Below the lowest stage of an immersion coolant pump, a small bladed screw lifts coolant into the first impeller. It needs a fixed wall round it, or it would only stir the liquid. Design that wall. Heights count from the tank lid's top face.

- Screw: 39 mm across, from −166.5 to −158.7 mm, turning at 3,450 rpm.
- Above: the stage's floor, 1 mm stainless 304. Its underside is at −153 mm and is flat out to 99.9 mm diameter. A 41 mm hole in it leads to the impeller.
- Below: a flat strainer at −190.5 mm. Coolant also enters through side openings between −182.5 and −160.5 mm.
- Flow: 6 m³/h. The coolant surface may be as low as −150 mm, and no air should be drawn in.
- Coolant: up to 90 °C.
- Number needed: 10,000 a year.

The screw needs a close, round wall that joins the floor without a gap. A flanged cup is drawn from 0.8 mm 304 sheet and its bottom trimmed off, so tube and flange are one piece without a seam. The flange is welded under the floor.

- **Bore:** 41 mm, the same as the floor's hole. The screw has 1 mm a side.
- **Length:** 17 mm, down to −170 mm. The wall reaches 3.5 mm below the screw, and its mouth lies 20 mm under the lowest coolant surface. That alone does not keep air out: the side openings begin only 10.5 mm under that surface, and a vortex could reach them. A pump must be run at this level and 6 m³/h, and watched for air, before the press tools are made.
- **Room below:** 20.5 mm remains to the strainer. The way in under the edge is π × 41 × 20.5 = 2,640 mm², twice the bore's 1,320 mm², so the tube does not choke the inlet.
- **Flange:** 58 mm across. Outside the drawn corner, a flat ring 5.7 mm wide lies on the floor for the weld.

The part in build123d (millimetres):

```python
"""Priming tube. Z points up, from the flange's top face, which lies at -153 mm in the brief's heights."""

from build123d import *

FLOOR_HOLE = 41
TUBE_L, TUBE_T, TUBE_FLANGE = 17, 0.8, 58


def outline(points):
    """A face through corners (u, v) or (u, v, radius)."""
    with BuildSketch() as sketch:
        Polygon(*[p[:2] for p in points], align=None)
        for u, v, radius in (p for p in points if len(p) == 3):
            fillet(sketch.vertices().sort_by_distance((u, v))[0], radius)
    return sketch.sketch


def revolved(points, mode=Mode.ADD):
    """Revolves the half section (r, z) about Z."""
    return revolve(Plane.XZ * outline(points), Axis.Z, mode=mode)


def upper_skin(lower, t):
    """The other face of a pressing of thickness t; both run outward from the axis."""
    ways = [(Vector(b[:2]) - Vector(a[:2])).normalized() for a, b in zip(lower, lower[1:])]
    skin = []
    for p, a, b in zip(lower, ways[:1] + ways, ways + ways[-1:]):
        shift = Vector(-a.Y - b.Y, a.X + b.X) * (t / (1 + a.dot(b)))
        radius = [r - t if a.cross(b).Z > 0 else r + t for r in p[2:]]
        skin.append((p[0] + shift.X, p[1] + shift.Y, *radius))
    return skin


TUBE_LOWER = [(FLOOR_HOLE / 2 + TUBE_T, -TUBE_L), (FLOOR_HOLE / 2 + TUBE_T, -TUBE_T, 2), (TUBE_FLANGE / 2, -TUBE_T)]

with BuildPart() as tube:
    revolved(TUBE_LOWER + upper_skin(TUBE_LOWER, TUBE_T)[::-1])

result = tube.part
```
